An operator sets by finger how hard an engraving nose presses on the work. We need the knob for it.

It runs on a stainless post with an M20 × 1 thread. A 24 mm collar on the post ends its way up; take the collar's underside as datum. The slide's flat top lies 32.5 mm below. Between slide and knob stands a coil spring, 32 mm outside, 2 mm wire, 36 mm free, 1.46 N/mm. With the knob right up, the spring should press with about 10 N. Screwed right down, the knob must reach the slide and lock it solid for milling. At least 6 mm of free gap to the slide is needed over the first half of the knob's way down.

Room: a housing comes down to 5 mm above the datum, and a bracket stands 21 mm behind the axis. Dry chips, daily handling. One per machine, 60 a year.

The knob has to turn by finger, hold the spring and act as a stop. Its knurled rim is 38 mm across, 2 mm clear of the bracket, and 7 mm high. The rim's top ends 4 mm above the datum; a 24.5 mm recess takes the collar, so that height isn't lost.

The spring presses under the rim. Fitted length is 29.5 mm, so it starts at 6.5 × 1.46 = 9.5 N.

A 27 mm hub inside the spring keeps it central. It reaches 16 mm below the rim and lands on the slide after 13.5 turns, which locks the float. Up to 7.5 turns the gap is still 6 mm, with about 20 N on the spring.

Only 12 mm is threaded; the bore below is opened to 20.5 mm. I turn it from C360 brass, which cuts and knurls cleanly and runs well on a stainless thread. Nickel protects it from fingers.

The part in CadQuery (millimetres):

```python
"""Tension knob. It sets the nose's force; screwed right down, its hub lands on the slide and locks the float for milling.
Heights count from the top of the machine's table; the datum, the collar's underside, is at z = 118."""

import cadquery as cq

POST_D = 20
POST_COLLAR_D = 24
POST_COLLAR_Z = 118
KNOB_D, KNOB_Z = 38, (115, 122)
KNOB_HUB, KNOB_THREAD_L, POST_PLAY = 16, 12, 0.5
SPRING_D = 32
SPRING_WIRE = 2


def turned(*profile):
    """A body of revolution about z through (diameter, z)."""
    return (
        cq.Workplane("XZ")
        .polyline([(d / 2, z) for d, z in profile])
        .close()
        .revolve(360, (0, 0, 0), (0, 1, 0))
    )


(bottom, top), hub, end = KNOB_Z, SPRING_D - 2 * SPRING_WIRE - 1, KNOB_Z[0] - KNOB_HUB
knob = (
    turned((POST_D, end), (hub - 1, end), (hub, end + 0.5), (hub, bottom), (KNOB_D - 1, bottom), (KNOB_D, bottom + 0.5),
           (KNOB_D, top - 0.5), (KNOB_D - 1, top), (POST_D, top))
    .faces(">Z").workplane(origin=(0, 0, top))
    .hole(POST_COLLAR_D + POST_PLAY, top - POST_COLLAR_Z)
    .faces("<Z").workplane(origin=(0, 0, end))
    .hole(POST_D + POST_PLAY, POST_COLLAR_Z - KNOB_THREAD_L - end)
)

result = knob
```
